- Job: pass the push of two cranks to the spring that presses a vacuum interrupter's contacts together.
- Sizes are from the trunnion's centre. A 10 mm push rod runs through it. The spring's seat, 16.6 mm across, bears 12 mm in front, and a nut, 16 mm across flats, bears 12 mm behind.
- The cranks are 5 mm plates with their inner faces 9 mm to each side. Each has a slot 10 mm wide.
- Two flat guide faces, 29.1 mm apart and 20 mm long, lie above and below.
- Travel is 14 mm along the rod's line. Over the last 4 mm the rod stands still, the trunnion slides along it, and the spring rises from 1,400 to 2,100 N.
- As the spring begins to yield, the slots lean 6.8°; at full force they stand square to the rod.
- 10,000 operations in dry air, without service.
- 1,800 a year.

Three things slide on this piece: the slots, the guides and the push rod. I turn it from heat-treated 42CrMo4 and nitride it against wear, then grind the journals.

The middle is a disc, 29 mm across and 17 mm wide. Its round top and bottom run in the guides with 0.1 mm of play. They take the side push of the leaning slots, 1,400 × tan 6.8° = 167 N, which would otherwise bend the push rod. Two flats, 24 mm apart, give the spring seat and the nut square faces. The 10.2 mm cross hole lets the rod slide.

The journals are 9.94 mm thick and reach 0.5 mm past the cranks. Each carries 1,050 N, centred 3 mm from its root, so bending there is 1,050 × 3 / 96 = 33 MPa. A 0.5 mm fillet eases the root and stays within the gap beside the crank.

The part in build123d (millimetres):

```python
"""Trunnion. The push rod runs along x and the journals lie along z; y points up, so the guides are above and below in y."""

from build123d import *

PIN_D = 10
RUN = 0.06
PUSH_BORE = 10.2
CRANK_T = 5
CRANK_GAP = 18
TRUNNION_L = 24
TRUNNION_D = 29
TRUNNION_W = 17
O = (0, 0)


def outline(points, plane=Plane.XY):
    """A polygon through (x, y) or (x, y, corner radius)."""
    with BuildSketch(plane) as sketch:
        Polygon(*[p[:2] for p in points], align=None)
        for x, y, radius in (p for p in points if len(p) == 3):
            fillet(sketch.vertices().sort_by_distance((x, y, 0))[0], radius)
    return sketch.sketch


def half_section(points):
    """(radius, z) points of a round piece."""
    return outline(points, Plane.XZ)


def stepped(start, *steps, bore=0, edge=0.5, mouth=0):
    """Half section of a turned piece: each step is (diameter, z where it ends); both ends are chamfered by edge, the bore's by mouth."""
    points = []
    for d, end in steps:
        points += [(d / 2, points[-1][1] if points else start), (d / 2, end)]
    (r0, z0), (r1, z1), r = points[0], points[-1], bore / 2
    inside = [(r + mouth, z1), (r, z1 - mouth), (r, z0 + mouth), (r + mouth, z0)] if mouth else [(r, z1), (r, z0)]
    return half_section([(r0 - edge, z0), (r0, z0 + edge), *points[1:-1], (r1, z1 - edge), (r1 - edge, z1), *inside])


def root(part, z):
    """The smallest circle of a turned piece's shoulder."""
    return part.edges().filter_by(GeomType.CIRCLE).filter_by_position(Axis.Z, z - 0.01, z + 0.01).sort_by(SortBy.RADIUS)[0]


def discs(d, points=(O,), plane=Plane.XY):
    with BuildSketch(plane) as sketch:
        with Locations(*points):
            Circle(d / 2)
    return sketch.sketch


def beside_flats(d, flats, turn=0, z=0):
    """What is milled off a round end to leave two flats."""
    with BuildSketch(Plane.XY.offset(z)) as sketch:
        Circle(d / 2 + 1)
        Rectangle(flats, 2 * d, rotation=turn, mode=Mode.SUBTRACT)
    return sketch.sketch


stock = 0

reach = CRANK_GAP / 2 + CRANK_T + 0.5
with BuildPart() as trunnion:
    revolve(stepped(-reach, (PIN_D - RUN + 2 * stock, reach), edge=0.5 + stock))
    revolve(stepped(-TRUNNION_W / 2, (TRUNNION_D, TRUNNION_W / 2)))
    fillet([root(trunnion.part, side * TRUNNION_W / 2) for side in (-1, 1)], 0.5)
    extrude(beside_flats(TRUNNION_D, TRUNNION_L), reach, both=True, mode=Mode.SUBTRACT)
    extrude(discs(PUSH_BORE, plane=Plane.YZ), TRUNNION_L, both=True, mode=Mode.SUBTRACT)

result = trunnion.part
```
